Service people tighten this piece with one spanner to clamp a thermocouple stem in the underside of a vacuum lift, and undo it when the stem is changed. It stays in air.

- It screws into a stainless steel port, M12 x 1, 7 mm deep from the flange's back face.
- At the bottom of the port sits a slit plastic ferrule: a 1 mm collar, then a cone from 9.4 down to 7.6 mm over 2.5 mm, 20° a side, pointing out of the port.
- This piece must push that cone with about 200 N and must not run out of travel against the flange.
- The 6.35 mm stem passes through the middle.
- A carriage plate covers the flange's back, with a 22 mm opening for this piece and its spanner.
- Bakeout is at 150 °C. We make 400 a year.

Hexagon bar, 14 mm across flats, gives the spanner faces for free, and a tubular socket for it, slipped over the stem, still passes the 22 mm opening. The rest is turned. The material is 316L, and since it would gall in a stainless port, the nut is silver plated.

Inside, a cone matches the ferrule's 20° a side. Its mouth is 8.8 mm, smaller than the ferrule's 9.4 mm, so it meets the cone before it can touch the collar. It runs 3 mm deep, so the ferrule's tip doesn't bottom either.

The shank is 6 mm long. With the ferrule seated, the head stays 0.8 mm off the flange, so all the tightening reaches the cone. About 0.5 N m gives 0.5/(0.2 x 0.012) = 208 N.

A 2 mm relief, 10.6 mm across, ends the thread before the head. The 6.6 mm bore is 0.25 mm wider than the stem.

The model, in build123d:

```python
"""Gland nut."""

from math import radians, tan
from build123d import *

CHAMFER = 0.3  # lead-in
PORT_D = 12
PORT_PITCH = 1
SHAFT_BORE = 6.6  # takes the stem
CONE_ANGLE = 20
TAPER = 2 * tan(radians(CONE_ANGLE))
SOCKET_D = 8.8  # mouth of the nut's cone
SOCKET_L = (SOCKET_D - SHAFT_BORE) / TAPER
SHANK_L, THREAD_LEAD = 6, 0.7
NECK_D, NECK_L = PORT_D - 2 * THREAD_LEAD, 2 * PORT_PITCH  # thread relief
HEAD_AF, HEAD_L, CROWN_ANGLE = 14, 2.5, 30  # stays 0.8 off the flange, in an opening of the carriage
UP = (Align.CENTER, Align.CENTER, Align.MIN)
DOWN = (Align.CENTER, Align.CENTER, Align.MAX)


def rims(part, d):
    """The circular edges of that diameter, from the lowest up."""
    return part.edges().filter_by(GeomType.CIRCLE).filter_by(lambda e: abs(2 * e.radius - d) < 0.01).sort_by(Axis.Z)


with BuildPart() as nut:
    with BuildSketch(Plane.XY.offset(SHANK_L)):
        RegularPolygon(HEAD_AF / 2, 6, major_radius=False)
    extrude(amount=HEAD_L)
    with Locations((0, 0, SHANK_L)):
        Cone(HEAD_AF / 2 + HEAD_L / tan(radians(CROWN_ANGLE)), HEAD_AF / 2, HEAD_L, align=UP, mode=Mode.INTERSECT)
        Cylinder(NECK_D / 2, NECK_L, align=DOWN)
    Cylinder(PORT_D / 2, SHANK_L - NECK_L, align=UP)
    Hole(SHAFT_BORE / 2)
    Cone(SOCKET_D / 2, SHAFT_BORE / 2, SOCKET_L, align=UP, mode=Mode.SUBTRACT)
    chamfer(rims(nut, PORT_D)[0], THREAD_LEAD)
    chamfer(rims(nut, SHAFT_BORE)[-1], CHAMFER)

result = nut.part
```
